A lithium pouch cell of 31 g has to be held inside its plastic case, and this part does the holding. The cell is 30 mm wide, 62 mm long and 10 mm thick; its long edges are rounded with a radius of 2 mm. Its underside lies 1 mm above the case's floor, and 0.4 mm of air above it must stay open. Measured from the cell's tail end, the floor has a raised patch, 0.4 mm high, that ends at 11.5 mm; beyond it the floor is flat to the cell's front end. The pouch is soft and must meet no hard edge. It must not shift in flight or rattle on landing, whichever way up the drone lies. 200,000 a year, placed by hand.

The cell has to hang from its underside when the drone lies on its back, because nothing may touch its top. Foam with adhesive on both faces does that and gives under a soft pouch. It is cut from 1 mm sheet, the height of the gap.

The rounded edges leave a flat of 26 mm under the cell, so the pad is 24 mm wide and sticks over its whole width. Lengthwise there are 50.5 mm of flat floor in front of the raised patch. At 44 mm the pad fits there with 6.5 mm to spare. It is placed 0.5 mm clear of the patch, so a hand may err toward the front but hardly toward the tail. The bond is about 1,050 mm² for a weight of 0.3 N. Corners of 1 mm radius keep the pad from peeling when it is lifted off its liner.

CAD program (CadQuery, mm):

```python
"""Cell pad. The origin is the middle of its underside, on the case's floor and 34 mm in front of the cell's tail end; +y points to the front."""

import cadquery as cq

PAD_SIZE = (24, 44)
PAD_THICK = 1
FOAM_CORNER = 1

result = (
    cq.Workplane("XY")
    .rect(*PAD_SIZE)
    .extrude(PAD_THICK)
    .edges("|Z")
    .fillet(FOAM_CORNER)
)
```
